Where a robot's forearm begins to roll, a reducer sits in the mouth of a gearbox. A standing ring must clamp it there and shield the gap in front of its lip seal from dust and splashes. Heights start at the front of the reducer's flange.

- The flange is 208 mm across and 28 mm thick, with twelve 6.6 mm holes on a 184 mm circle. M6 threads lie behind them in the gearbox.
- The gearbox's mouth is 209 mm wide and reaches 6 mm up.
- Inside, a 168 mm carrier turns. At 30 mm it meets the forearm's 180 mm flange, which turns too.
- The joint takes about 1,050 N m of bending, doubled in moves, and 900 N m of twist at peak.
- 1,200 rings a year; they are seen from outside.

This ring has little radial room: the turning carrier is inside it and the gearbox's mouth outside. I make the bore 170 mm and the foot 207 mm, which leaves 1 mm all round on both sides. It is 28 mm high, so a 2 mm slit remains below the forearm's flange. Slit and narrow gap keep most dust away from the lip.

Twelve M6 screws pass through. Bending pulls on the worst one with 4 x 1,050/(12 x 0.184) = 1.9 kN, or 3.8 kN in moves, which is within an M6's preload. The heads sink 8 mm into 11 mm counterbores, clear of the moving flange, with 20 mm of ring clamped below them. The counterbores leave about 1.5 mm of wall to the bore and to the outside, so they are milled before the holes are drilled in a jig.

The ring is turned from 6061-T6, which is light and firm enough under the heads. Above the foot, the outside tapers to 198 mm. It is painted, but the foot's face and the counterbores are masked: paint there would creep under the clamping force and slacken the screws.

The part in CadQuery (millimetres):

```python
"""J4 ring. Its foot, height 0 in the brief, lies at z = 226; z points toward the forearm."""

import math
import cadquery as cq

CLEARANCE = 6.6  # ISO 273
HEAD = 11
LEAD_IN = 0.5

# The lead-in on the top outside corner runs along the tapered spigot
taper = math.hypot(2, 16)
lead_x, lead_z = LEAD_IN * 2 / taper, LEAD_IN * 16 / taper

# Half section: (radius, z)
section = [
    (103.5 - LEAD_IN, 226),
    (103.5, 226 + LEAD_IN),
    (103.5, 236),
    (101, 238),
    (99 + lead_x, 254 - lead_z),
    (99 - LEAD_IN, 254),
    (85 + LEAD_IN, 254),
    (85, 254 - LEAD_IN),
    (85, 226 + LEAD_IN),
    (85 + LEAD_IN, 226),
]

ring = cq.Workplane("XZ").polyline(section).close().revolve(360, (0, 0), (0, 1))

# Case bolts: 12 x M6 on a pitch circle of 184, heads sunk from the top
result = (
    ring.faces(">Z")
    .workplane(origin=(0, 0, 254))
    .polarArray(184 / 2, 15, 360, 12)
    .cboreHole(CLEARANCE, HEAD, 8)
)
```
